In a small wire drive, one piece joins the gear motor, a sprung sensing arm and the spool's housing. Datum: centre of the motor's face, Y along its shaft, Z up; mm.

- Motor: 12 wide, 10 high, behind Y0. Boss 4 diameter, 0.7 high; M1.6 threads at X±4.5, for pan heads 3.2 wide and 1.3 high.
- Spool: starts at Y3.2.
- Housing: meets this piece at Y3, with an M2 screw at X−3.7, Z9.8.
- Arm: X−1.1 to 4.5, underside Z9, tail at Y−11. It turns on a 2 mm pin at Y−8, Z11, rests level and swings its nose 8° down.
- Spring under the arm: 4.5 diameter, foot at X1.7, Y0.4, Z6.
- Circuit board on the motor: front edge Y−2.2, top Z5.9.
- Loads: 92 mN m from the motor; 15 N forward on the pin.
- Room: 12.6 wide, Z−6.5 to 14.2.

140 a year, used indoors.

The pin, the motor's boss and the threads must keep their places within hundredths, so the piece is milled from 6061 aluminium and its pivot hole is finished in a jig.

A plate 3 mm thick fills the space before the spool. A 4.1 mm pilot centres the motor. Across the plate runs a slot that leaves a 1.2 mm web, so the screw heads sink below the spool's face.

Above it, two cheeks form a fork with 0.1 mm of play each side of the arm. One cheek is 1.6 mm thick and the other 5 mm, because the M2 thread for the housing runs down the middle of the thick one. The pin is tight only in the outer 2.5 mm of that cheek (1.98 mm) and slips through the rest (2.03 mm), so pressing it in doesn't squeeze the fork.

A 1.2 mm bar under the arm's tail holds it level against the spring, which stands in a pocket 0.7 mm deep.

The model, in CadQuery:

```python
"""Motor mount."""

import cadquery as cq

M2 = 2.0
M2_CORE = 1.6
M2_DEPTH = 3.6
TAP_ROOM = 0.7
LEAD_IN = 0.3
DRIVE_W = 12.4
TOP_Z = 6.7
MOTOR_BOSS_D, MOTOR_HOLES = 4.0, 9.0  # N20 face
PLATE_T, PLATE_WEB, PLATE_FOOT_Z = 3.0, 1.2, -5.8
PILOT_D, FACE_HOLE_D, HEAD_SLOT_W = MOTOR_BOSS_D + 0.1, 1.8, 4.8
CHEEK_Z, CHEEK_TOP, FORK_R = 7.8, 13.5, 1.6  # the fork that carries the arm
SHELF_Y, SHELF_Z, BAR_Y = -2.2, 5.15, -9.8  # under the spring; under the arm's tail
JOIN_X, JOIN_Z = -3.7, 9.8  # the screw into the motor mount
ARM_X0, ARM_X1, ARM_Z, ARM_R, ARM_TAIL_Y = -1.1, 4.5, 11.0, 2.0, -11.0
ARM_X = (ARM_X0 + ARM_X1) / 2
PIVOT_Y = -8.0
SIDE_PLAY = 0.1
PIN_SEAT_D, PIN_SEAT_L, PIN_SLIP_D = 1.98, 2.5, 2.03  # the pin slips through the thin cheek, and is tight only at the far end of the thick one
SPRING_Y = 0.4
SPRING_SEAT_Z = 6.0
SPRING_SEAT_D = 4.6


def block(x0, x1, y0, y1, z0, z1):
    return cq.Workplane().box(x1 - x0, y1 - y0, z1 - z0, centered=False).translate((x0, y0, z0))


def rod(plane, origin, d, length):
    """A cylinder along the normal of a named plane."""
    return cq.Workplane(plane, origin=origin).circle(d / 2).extrude(length)


def lead_in(mouth, into, d):
    """The chamfer at the mouth of a bore that goes into the part along a direction."""
    return cq.Workplane(obj=cq.Solid.makeCone(
        d / 2 + LEAD_IN, d / 2 - 0.5, LEAD_IN + 0.5, cq.Vector(*mouth), cq.Vector(*into)))


half, x0, x1 = DRIVE_W / 2, ARM_X0 - SIDE_PLAY, ARM_X1 + SIDE_PLAY
part = (
    cq.Workplane("YZ")
    .polyline([(PLATE_T, PLATE_FOOT_Z), (PLATE_T, CHEEK_TOP), (ARM_TAIL_Y, CHEEK_TOP), (ARM_TAIL_Y, CHEEK_Z), (SHELF_Y, CHEEK_Z),
               (SHELF_Y, SHELF_Z), (0, SHELF_Z), (0, PLATE_FOOT_Z)])
    .close()
    .extrude(half, both=True)
)

# The arm's fork, with a bar under its tail as the upper stop, and the spring's seat
part = (
    part.cut(block(x0, x1, ARM_TAIL_Y - 1, PLATE_T + 1, ARM_Z - ARM_R, CHEEK_TOP))
    .edges("|Y").edges(">Z").filter(lambda e: abs(e.Center().x) < half - 1)
    .chamfer(LEAD_IN)
)
fork = block(x0, x1, BAR_Y, PLATE_T, TOP_Z, CHEEK_TOP).edges("|Z and <Y").fillet(FORK_R)
part = (
    part.cut(fork)
    .cut(rod("XY", (ARM_X, SPRING_Y, SPRING_SEAT_Z), SPRING_SEAT_D, TOP_Z - SPRING_SEAT_Z))
    .cut(rod("YZ", (-half, PIVOT_Y, ARM_Z), PIN_SEAT_D, DRIVE_W))
    .cut(rod("YZ", (PIN_SEAT_L - half, PIVOT_Y, ARM_Z), PIN_SLIP_D, DRIVE_W - PIN_SEAT_L))
    .cut(lead_in((half, PIVOT_Y, ARM_Z), (-1, 0, 0), PIN_SLIP_D))
)

# The motor's pilot, and a slot for its screws' heads
part = (
    part.cut(rod("XZ", (0, PLATE_T, 0), PILOT_D, PLATE_T))
    .cut(lead_in((0, 0, 0), (0, 1, 0), PILOT_D))
    .cut(block(-half, half, PLATE_WEB, PLATE_T, -HEAD_SLOT_W / 2, HEAD_SLOT_W / 2))
)
for side in (-1, 1):
    part = part.cut(rod("XZ", (side * MOTOR_HOLES / 2, PLATE_WEB, 0), FACE_HOLE_D, PLATE_WEB))

# A blind M2 thread, with room for the tap's tip
part = (
    part.cut(rod("XZ", (JOIN_X, PLATE_T, JOIN_Z), M2, M2_DEPTH))
    .cut(rod("XZ", (JOIN_X, PLATE_T, JOIN_Z), M2_CORE, M2_DEPTH + TAP_ROOM))
)

result = part
```
